Three members tie the front and rear of a robot cell's roof together, one at each end and one in the middle. The cell can't be bolted to the floor, and its sides must stay open, so the end members also keep the frame square.

- Clear distance between the neighbours' faces: 1,400 mm. The neighbours are 100 mm square steel tubes, and the tops must be flush.
- Each end frame takes about 170 N sideways from the accelerating robots, 2,150 mm above its feet. That puts about 180 N m into each upper corner.
- Short diagonal braces are welded to its flanks near the ends.
- Both ends are closed by welding, and the frame is then coated in an oven.
- 120 a year, for a dry hall.

The job is to pass a corner moment with as little bending as possible, so I use the same depth as the neighbours: 100 × 100 × 4 mm S235 tube, sawn square to 1,400 mm. Flush faces let the weld run round the joint, and the braces land on flat flanks.

Stress is small: 180,000 N mm / 45,000 mm³ = 4 MPa. Stiffness is what the section is for. A much smaller tube would carry the load but let the roof sway further.

The ends are sealed by the welds and nothing else opens the tube. One 6 mm hole in the middle of the underside therefore lets the air out during welding and in the oven. There are no other holes.

The model, in build123d:

```python
"""Cross rail."""

from build123d import *

RIVET_NUT = {5: (7, 13), 6: (9, 15), 10: (13, 22)}  # flush rivet nuts: hole, length
DOWN = (Align.CENTER, Align.CENTER, Align.MAX)


def grid(width, height, x=0, y=0):
    return [(x + a * width / 2, y + b * height / 2) for a, b in ((-1, -1), (1, -1), (1, 1), (-1, 1))]


LENGTH, WIDTH, HEIGHT = 2740, 1600, 2200
POST, POST_WALL, POST_FOOT = 100, 4, 120
POST_X, POST_Y = (LENGTH - POST) / 2, (WIDTH - POST) / 2
SPAN_X, SPAN_Y = LENGTH - 2 * POST, WIDTH - 2 * POST
CAP_T = 4
SILL_H = 50
DROP_FOOT, DROP_TOP, DROP_GAP = 110, 300, 444  # the low end rails dip under the carton belt's cleats
BEAM_W = 80
BEAM_H = 60
SLEEVE_D = 32
LEG, LEG_WALL, LEG_FOOT, PLUG_T = 40, 3, 72, 12
VENT_D = 6  # weld vent in each closed tube
TIE_HOLE, CARTON_BOLT_Z = 12, 283  # both conveyors are bolted to the frame, through holes that leave room for levelling
U_BOLT_SPAN = 49
STAY_SCREWS = (-20, 20)
STAY_SCREW_Z = 40
MOUNT_SQUARE = 410
POLE_Y = 792
POLES = [(-1245, 1), (-404, 1), (1245, -1)]  # x, and the way that the pane points
PIVOT_SCREWS = (30, 56)
CATCH_X = 760
CATCH_SCREWS = ((-20, 26), (20, 26))
BELT_Y = -245
BELT_TOP = 840
RAIL_W, RAIL_H, RAIL_WALL, RAIL_GAP = 40, 80, 3, 430
IDLER_X = -2165
DRIVE_X = 1885
BLOCK_TAIL = 50
TONGUE_SCREW_X = (13, 47)
TONGUE_HOLE = 10
RAIL_L = DRIVE_X - IDLER_X - 2 * BLOCK_TAIL
CARTON_Y = 370
CARTON_W = 440
STOP_BOX_X = 1700
STOP_BOX_SCREWS = [(-45, 0), (45, 0)]
CARTON_LEG_TOP = 330
HOOD_X = -1798
HOOD_SCREWS = (-150, 150)
BRACKET_SCREW_X = 24
DUCT_Y = 520
CABINET_H = 840
CABINET_Z = HEIGHT - CABINET_H
CABINET_BOLTS = grid(2 * POST_Y, 720, 0, CABINET_H / 2)
CABLE_HOLE_D = 24
POST_INLETS, POST_OUTLETS = (190, 250), (1700, 1760)  # the field cables rise inside the rear post
BACKPLATE = (1300, 680)
BACKPLATE_GAP = 20
BACKPLATE_SCREWS = grid(1040, 640)


def bored(d, depth):
    Cylinder(d / 2, depth, align=DOWN, mode=Mode.SUBTRACT)


def facing(point, way, x=None):
    """A place whose z points the given way."""
    return Plane(origin=point, z_dir=way, x_dir=x).location


def box_tube(width, height, wall, length, holes=(), vent=True):
    """Hollow section EN 10219 along x, about its middle. holes: (place, diameter), through one wall."""
    with BuildPart() as tube:
        with BuildSketch(Plane.YZ):
            RectangleRounded(width, height, 2 * wall)
            RectangleRounded(width - 2 * wall, height - 2 * wall, wall, mode=Mode.SUBTRACT)
        extrude(amount=length / 2, both=True)
        for place, d in [*holes, *[(vent_place(height), VENT_D)] * vent]:
            with Locations(place):
                bored(d, wall + 1)
    return tube.part


def vent_place(height):
    return facing((0, 0, -height / 2), (0, 0, -1))


def wall_holes(points, height, side, d):
    return [(facing((x, y, side * height / 2), (0, 0, side)), d) for x, y in points]


def flank_holes(points, width, sides, d):
    return [(facing((x, side * width / 2, z), (0, side, 0)), d) for side in sides for x, z in points]


def door_holes(side, height):
    """Rivet nuts of the pivot blocks and catches, from the middle of a front sill or rail."""
    pivots = [(x, POST_Y - POLE_Y + y) for x, _ in POLES for y in PIVOT_SCREWS]
    catches = [(x + way * CATCH_X + dx, POST_Y - POLE_Y + dy) for x, way in POLES for dx, dy in CATCH_SCREWS]
    return wall_holes(pivots, height, side, RIVET_NUT[6][0]) + wall_holes(catches, height, side, RIVET_NUT[5][0])


LOW_RAIL_L = SPAN_Y / 2 + CARTON_Y - DROP_GAP / 2 - LEG - CAP_T
LOW_STUB_L = SPAN_Y / 2 - CARTON_Y - DROP_GAP / 2 - LEG - CAP_T
POST_L = HEIGHT - POST_FOOT
BELT_LEG_L = BELT_TOP - RAIL_H - LEG_FOOT - PLUG_T
CABINET_POST_HOLES = wall_holes([(CABINET_Z + z - POST_FOOT - POST_L / 2, 0) for y, z in CABINET_BOLTS if y > 0], POST, 1, RIVET_NUT[10][0])
CABLE_POST_HOLES = wall_holes([(z - POST_FOOT - POST_L / 2, 0) for z in POST_INLETS + POST_OUTLETS], POST, 1, CABLE_HOLE_D)
BELT_MIDDLE, RAIL_BOTTOM = (IDLER_X + DRIVE_X) / 2, BELT_TOP - RAIL_H
HOOD_HOLES = wall_holes([(HOOD_X + x - BELT_MIDDLE, 0) for x in HOOD_SCREWS], RAIL_H, 1, RIVET_NUT[5][0])
TONGUE_POINTS = [(side * (RAIL_L / 2 - x), 0) for side in (-1, 1) for x in TONGUE_SCREW_X]
STAY_RAIL_HOLES = wall_holes([(x - POST_X - BELT_MIDDLE, 0) for x in STAY_SCREWS], RAIL_H, -1, RIVET_NUT[6][0])
STOP_BOX_HOLES = flank_holes([(STOP_BOX_X + x - BELT_MIDDLE, z) for x, z in STOP_BOX_SCREWS], RAIL_W, [1], RIVET_NUT[5][0])
STAY_POST_HOLES = flank_holes([(RAIL_BOTTOM + STAY_SCREW_Z - POST_FOOT - POST_L / 2, x) for x in STAY_SCREWS], POST, [1], RIVET_NUT[6][0])
BELT_LEGS_Y, U_BOLT_LEGS = [BELT_Y + side * (RAIL_GAP + RAIL_W) / 2 for side in (-1, 1)], [(-U_BOLT_SPAN / 2, 0), (U_BOLT_SPAN / 2, 0)]
U_BOLT_HOLES = flank_holes([(y + dy - (LOW_RAIL_L - SPAN_Y) / 2, 0) for y in BELT_LEGS_Y for dy, _ in U_BOLT_LEGS], POST, (-1, 1), TIE_HOLE)
SLEEVE_HOLES = [hole for side in (-1, 1) for hole in wall_holes([(-MOUNT_SQUARE / 2, 0), (MOUNT_SQUARE / 2, 0)], BEAM_H, side, SLEEVE_D + 0.5)]
TUBES = {
    "Post": (POST, POST, POST_WALL, POST_L, []),
    "Stay post": (POST, POST, POST_WALL, POST_L, STAY_POST_HOLES),
    "Cabinet post": (POST, POST, POST_WALL, POST_L, CABINET_POST_HOLES),
    "Cable post": (POST, POST, POST_WALL, POST_L, CABINET_POST_HOLES + CABLE_POST_HOLES),
    "Front rail": (POST, POST, POST_WALL, SPAN_X, door_holes(-1, POST)),
    "Rear rail": (POST, POST, POST_WALL, SPAN_X, door_holes(1, POST)),
    "Front sill": (POST, SILL_H, POST_WALL, SPAN_X, door_holes(1, SILL_H)),
    "Rear sill": (POST, SILL_H, POST_WALL, SPAN_X, door_holes(-1, SILL_H)),
    "Cross rail": (POST, POST, POST_WALL, SPAN_Y, []),
    "Low rail": (POST, POST, POST_WALL, LOW_RAIL_L, []),
    "Outfeed rail": (POST, POST, POST_WALL, LOW_RAIL_L, U_BOLT_HOLES),
    "Low stub": (POST, POST, POST_WALL, LOW_STUB_L, []),
    "Drop post": (LEG, LEG, LEG_WALL, DROP_TOP - DROP_FOOT, flank_holes([(CARTON_BOLT_Z - (DROP_TOP + DROP_FOOT) / 2, 0)], LEG, (-1, 1), TIE_HOLE)),
    "Low tie": (LEG, LEG, LEG_WALL, DROP_GAP, []),
    "Robot beam": (BEAM_W, BEAM_H, POST_WALL, SPAN_Y, wall_holes([(DUCT_Y, 0)], BEAM_H, 1, RIVET_NUT[6][0]) + SLEEVE_HOLES),
    "Tie beam": (BEAM_W, BEAM_H, POST_WALL, MOUNT_SQUARE - BEAM_W, wall_holes([(BRACKET_SCREW_X, 0)], BEAM_H, 1, RIVET_NUT[6][0])),
    "Belt rail": (RAIL_W, RAIL_H, RAIL_WALL, RAIL_L, HOOD_HOLES + STAY_RAIL_HOLES + flank_holes(TONGUE_POINTS, RAIL_W, [1], TONGUE_HOLE)),
    "Rear belt rail": (RAIL_W, RAIL_H, RAIL_WALL, RAIL_L, HOOD_HOLES + STOP_BOX_HOLES + flank_holes(TONGUE_POINTS, RAIL_W, [-1], TONGUE_HOLE)),
    "Belt leg": (LEG, LEG, LEG_WALL, BELT_LEG_L, []),
    "Belt tie": (LEG, LEG, LEG_WALL, RAIL_GAP, []),
    "Carton leg": (LEG, LEG, LEG_WALL, CARTON_LEG_TOP - LEG_FOOT - PLUG_T, []),
    "Carton tie": (LEG, LEG, LEG_WALL, CARTON_W, []),
    "Backplate rail": (LEG, BACKPLATE_GAP, LEG_WALL, BACKPLATE[1], wall_holes([(z, 0) for y, z in BACKPLATE_SCREWS if y > 0], BACKPLATE_GAP, 1, RIVET_NUT[6][0])),
}

result = box_tube(*TUBES['Cross rail'])
```
